Heavy battery modules are stacked by hand, outdoors or in a garage. This part stands on top of one module and positions the next. Heights count from the stacking plane.

- Below the plane it is held either in an M6 thread 11 mm deep, whose mouth is countersunk to 7.5 mm, or through a 6.4 mm hole in 3 mm sheet with an M6 nut 5 mm high behind it.
- Above, it enters a socket of 10.4 mm bore, 15.5 mm deep, with a 12 mm mouth. Side play: 0.25 mm each way at most.
- The module may come down 3 mm off centre.
- A locking screw with a 3.5 mm round point comes in from the side at height 6 mm. Its tip stops 4 mm from the axis and must hold the module down.
- Loads: 200 N sideways; 280 N upward through the lock if someone lifts a module that is still locked to the one below.
- It is tightened from above.
- 180,000 a year.

The socket sets the body: 10 mm in 10.4 mm leaves 0.2 mm each way, and a height of 15 mm stays clear of the socket's floor. The top 5 mm taper to 5.4 mm, so the tip still finds the 12 mm mouth when it is 3.3 mm off.

A groove 4 mm wide and 8 mm in diameter, centred at 6 mm, takes the locking point with 0.25 mm above and below. The weakest section is the thread's 4.8 mm core. The sheet is the worse seat, as the nut takes hold only 3 mm below the plane. With 200 N at the top of the straight part, 10 mm up, and no help from the shoulder, the core sees 200 N x 13 mm = 2.6 N m there, or 240 MPa. Work-hardened 304 yields well above that.

The M6 shank is 9 mm long, enough to pass the sheet and fill the nut. A short neck ends the thread below the shoulder, which then seats flat. A 3 mm hexagon socket in the tip takes the key.

Stainless 304 needs no coating that the sockets could scrape off. Every step lies on one axis, so at 180,000 a year the pin is cold headed, and its thread and groove are rolled.

CAD program (build123d, mm):

```python
"""Locating pin."""

from build123d import *

PIN_D = 10
PIN_H = 15
PIN_THREAD = 9
SOCKET_D = 10.4
PIN_TIP_D = 5.4
PIN_LEAD = 5
PIN_KEY = 3
PIN_KEY_H = 3
PIN_NECK_D = 5.35
PIN_NECK = 1.2
LOCK_Z = 6
LOCK_GROOVE_D = 8
LOCK_GROOVE_W = 4
STAND = (Align.CENTER, Align.CENTER, Align.MIN)


def outline(*points):
    """A closed polygon that faces +z, whichever way round its points run."""
    turn = sum(a[0] * b[1] - b[0] * a[1] for a, b in zip(points, points[1:] + points[:1]))
    with BuildSketch() as shape:
        Polygon(*(points if turn > 0 else points[::-1]), align=None)
    return shape.sketch


def pin_profile(thread_d, high, lead):
    """Half section of a stacking pin, from the tip of its M6 thread."""
    neck = PIN_NECK_D / 2
    return [(0, -PIN_THREAD), (2.3, -PIN_THREAD), (thread_d / 2, 0.7 - PIN_THREAD), *([(thread_d / 2, -PIN_NECK), (neck, -PIN_NECK)] if thread_d > PIN_NECK_D else []),
            (neck, -0.2), (neck + 0.2, 0), (PIN_D / 2 - 0.2, 0), (PIN_D / 2, 0.2), (PIN_D / 2, high - lead), (PIN_TIP_D / 2, high), (0, high)]


def stacking_pin(high, lead):
    with BuildPart() as part:
        with BuildSketch(Plane.XZ):
            add(outline(*pin_profile(6, high, lead)))
        revolve(axis=Axis.Z)
        with BuildSketch(Plane.XY.offset(high)):
            RegularPolygon(PIN_KEY / 2, 6, major_radius=False)
        extrude(amount=-PIN_KEY_H, mode=Mode.SUBTRACT)
    return part.part


def make_sleeve(bore, outside, high, align=STAND):
    with BuildPart() as part:
        Cylinder(outside / 2, high, align=align)
        Hole(bore / 2)
    return part.part


with BuildPart() as part:
    add(stacking_pin(PIN_H, PIN_LEAD))
    add(Pos(0, 0, LOCK_Z - LOCK_GROOVE_W / 2) * make_sleeve(LOCK_GROOVE_D, SOCKET_D, LOCK_GROOVE_W), mode=Mode.SUBTRACT)

result = part.part
```
